This door closes an outdoor electrical cabinet, 410 mm wide and 700 high, and carries its cooler. Take all positions from the door's centre. A foam seal runs round the opening, its outer edge at 183 to each side and 328 up and down. Blind nuts for M5 screws sit in the cabinet's rim at 192 to each side, at heights of -300, 0 and 300. The cooler weighs 7 kg, measures 270 x 460 mm and lies against the outside on its own gasket, which is 2 mm thick when squeezed and runs round both air openings. It has M5 threads at 115 to each side, at -205, 0 and 205, and moves air through two 116 mm openings at heights of -130 and 130. The cabinet holds 400 V drives, so the door needs an earth lead of its own, on an M6 stud. The vehicle shakes, and the door is opened only for service. Five a year.

Since the door is opened only for service, it is simply screwed on and has no hinges or lock. With its cooler it weighs 11 kg, so a second person must hold it while the last screws are undone and its leads are taken off. It is a flat plate of 2 mm DC01, laser-cut to 404 x 694 mm, 3 mm inside the cabinet's outline all round.

Six 5.5 mm holes take the fixing screws. They lie outside the seal and their nuts are blind, so water that gets past a screw stays out of the cabinet, and they are 10 mm from the edge.

The cooler is screwed on from inside through six more 5.5 mm holes, so its screws can't be undone from outside. At 3 g it pulls with 206 N, shared by six screws, and its own case stiffens the sheet behind it. The two air holes are 120 mm, so a cooler that sits 2 mm off centre still has its 116 mm openings free.

The earth stud is a piece of its own and isn't in the program. It is welded to the inside before painting, 140 mm to the right of centre as seen from outside and 280 mm below it, and its contact face is kept free of paint. The door must not go into service without its earth lead, since paint and foam part it from the cabinet.

CAD program (CadQuery, mm):

```python
"""Cabinet door."""

import cadquery as cq

CLEAR = {3: 3.4, 4: 4.5, 5: 5.5, 6: 6.6, 8: 9, 10: 11, 12: 13.5, 16: 17.5, 20: 22}
CABINET_W = 410
CABINET_H = 700
CABINET_T = 2

result = (
    cq.Workplane("XY")
    .box(CABINET_W - 6, CABINET_H - 6, CABINET_T, centered=(True, True, False))
    .edges("|Z")
    .fillet(6)
    .faces(">Z")
    .workplane()
    .pushPoints([(0, -130), (0, 130)])
    .hole(120)  # air to and from the cooler
    # door screws
    .rarray(CABINET_W - 26, CABINET_H / 2 - 50, 2, 3)
    .hole(CLEAR[5])
    # cooler screws
    .rarray(230, 205, 2, 3)
    .hole(CLEAR[5])
)
```
